In a servo motor the rear ball bearing, 15 x 35 x 11, must not shift lengthwise, because the encoder's gap depends on it. Your part clamps its outer ring against a shoulder in the rear bracket.

Take the bearing's front face as datum. The outer ring stands 0.2 mm proud of the bracket round it. Everything on the bearing inside 29 mm diameter turns or is a seal, and must stay free. Three M3 screws, evenly spaced on a 54 mm circle, come through the bracket from behind. They are tightened to 0.3 Nm each and reach 3 mm past the datum.

The bracket leaves a recess of 68 mm diameter. The potted winding begins 4 mm ahead of the datum, so there is no room for nuts. The part is slipped over the shaft's 20.5 mm neck before the bearing is pressed on. Quantity: 50,000 a year.

With 4 mm to the winding and no room for nuts, a flat ring with its own threads is the simplest clamp. It is 3 mm thick, which gives six turns of M3 thread, lets the screws end flush, and leaves 1 mm to the winding.

The 30 mm hole keeps clear of seal and inner ring and bears on the outermost 2.5 mm of the bearing. Because the ring stands 0.2 proud, the screws' force goes into it. Three screws at 0.3 Nm give about 1.4 kN.

Each screw pulls 467 N, 27 mm from the axis. The bearing pushes back round its 35 mm edge, and over a third of the ring that push acts 14.5 mm from the axis. Nothing holds the plate inside that edge, so it bends across its 16.5 mm width, most of all midway between the screws: 467 × (27 − 14.5) / (2 × sin 60°) = 3370 Nmm, or 3370 / (16.5 × 3² / 6) = 136 MPa. DC01 may yield from 140 MPa. The edge of the hole is stressed higher and can yield a little, but the whole section gives way only at 16.5 × 3² / 4 × 140 = 5200 Nmm, so the plate holds.

The outside is 63 mm, which leaves 3 mm of metal beyond the threads. The plate is blanked from DC01, drilled and tapped in a jig, tumbled and zinc plated.

The model, in build123d:

```python
"""Bearing plate. Bears on the outer ring alone: its three screws clamp that ring to the bracket's shoulder"""

from math import cos, radians, sin
from build123d import *

M3 = 3
PLATE_PCD = 54
PLATE_ANGLE = 90
REAR_SHOULDER_D = 30
PLATE_T = 3
PLATE_D = 63


def turned(x, y, angle):
    a = radians(angle)
    return x * cos(a) - y * sin(a), x * sin(a) + y * cos(a)


def around(x, y, count, start=0):
    return [turned(x, y, start + k * 360 / count) for k in range(count)]


PLATE_SCREWS = around(PLATE_PCD / 2, 0, 3, PLATE_ANGLE)

with BuildPart() as plate:
    with BuildSketch():
        Circle(PLATE_D / 2)
        Circle(REAR_SHOULDER_D / 2, mode=Mode.SUBTRACT)
        with Locations(*PLATE_SCREWS):
            Circle(M3 / 2, mode=Mode.SUBTRACT)
    extrude(amount=PLATE_T)

result = plate.part
```
